A drawing robot's pen holder should lift off by hand and go back to the same place; this piece stays on the arm and receives it. Datum is the tool face, z outward. The arm offers a 40 mm spigot 6 mm long, a 70 mm shoulder behind it, four M5 threads and a 5 mm dowel standing 5 mm out, all on a 31.5 mm circle (threads at 45°, dowel at 0°). The wrist's rim, 88 mm across, stays still 8 mm behind the face while the tool turns.

The holder has a disc 76 mm across and 14 thick whose underside should rest at z 16, a 22 mm neck in front of it that reaches z 49, by which a hand pulls it off, and a 20 mm stem that ends at z 2, with a 15 mm plug under it that reaches z −1, in a recess of the tool face. Three 12 × 3 mm ring magnets, countersunk for M3, lie flush in the disc on a 58 mm circle at 60°, 180° and 300°, and each needs a partner here. Pen forces stay under 3 N. Make 1,000 a year, light and kind to fingers.

With forces under 3 N, weight and feel decide. Acetal is light and turns cleanly from rod. The holder is acetal too, a pair that wears and squeaks when it runs, but the stem slides only when the holder is lifted off or put back.

The cup seats on the tool face. A 40.1 mm bore takes the spigot, and a skirt hides the shoulder and ends 1 mm short of the wrist's rim, so nothing rubs. Outside it is 88 mm, flush with that rim.

The stem runs in a 20.3 mm bore, which places the holder within 0.15 mm a side. The wall round the disc widens from 77 to 80 mm, to lead it in, and at z 31 it just covers the disc's edge.

Four M5 screws grip 8 mm of material. Their heads are sunk in 9 mm bores and end below the floor at z 16, clear of the disc. The magnets lie flush in 12.5 mm seats, 3 mm deep, each held by an M3 screw in a thread 8 mm deep, because adhesive holds poorly on acetal.

The model, in CadQuery:

```python
"""Tool cup."""

import cadquery as cq

PITCH = {2: 0.4, 2.5: 0.45, 3: 0.5, 4: 0.7, 5: 0.8}
CLEARANCE = {2: 2.4, 2.5: 2.9, 3: 3.4, 4: 4.5, 5: 5.5}
LEAD_IN = 0.5
FLANGE_SPIGOT = 40
FLANGE_PCD = 31.5
FLANGE_D = 70
CUP_D, CUP_HEIGHT, CUP_FLOOR = 88, 31, 16
STEM_D = 20
DISC_D = 76
MAGNET_PCD = 58
MAGNET_THICK = 3
MAGNET_SEAT = 12.5
MAGNET_THREAD = 8


def turned(profile):
    """A profile of (diameter, z) turned about z."""
    return cq.Workplane("XZ").polyline([(d / 2, z) for d, z in profile]).close().revolve(360, (0, 0, 0), (0, 1, 0))


def tap(body, m, top, depth):
    """Threads down from top; the core hole is two and a half pitches deeper."""
    points = body.polarArray(MAGNET_PCD / 2, 60, 360, 3)
    core = points.cboreHole(m - PITCH[m], MAGNET_SEAT, top, top + depth + 2.5 * PITCH[m])
    return core.polarArray(MAGNET_PCD / 2, 60, 360, 3).hole(m, top + depth)


CUP_SKIRT = 7
CUP_RECESS = 5
CUP_GRIP = 8

cup = turned([
    (STEM_D + 0.3, 0), (FLANGE_SPIGOT + 0.1, 0), (FLANGE_SPIGOT + 0.1, LEAD_IN - CUP_RECESS),
    (FLANGE_SPIGOT + 1, -CUP_RECESS), (FLANGE_D + 4, -CUP_RECESS),
    (FLANGE_D + 4, -CUP_SKIRT), (CUP_D - 1, -CUP_SKIRT),
    (CUP_D, LEAD_IN - CUP_SKIRT), (CUP_D, CUP_HEIGHT - 1.5), (CUP_D - 3, CUP_HEIGHT),
    (DISC_D + 4, CUP_HEIGHT), (DISC_D + 1, CUP_FLOOR),
    (STEM_D + 1.3, CUP_FLOOR), (STEM_D + 0.3, CUP_FLOOR - LEAD_IN),
])

# flange screws, from the floor of the cup
cup = (
    cup.copyWorkplane(cq.Workplane("XY", origin=(0, 0, CUP_FLOOR)))
    .polarArray(FLANGE_PCD / 2, 45, 360, 4)
    .cboreHole(CLEARANCE[5], 9, CUP_FLOOR - CUP_GRIP)
)

# magnet seats
cup = tap(cup, 3, MAGNET_THICK, MAGNET_THREAD)

# flange dowel, from below
cup = cup.copyWorkplane(cq.Workplane("XY")).moveTo(FLANGE_PCD / 2, 0).circle(5 / 2).cutBlind(7)

result = cup
```
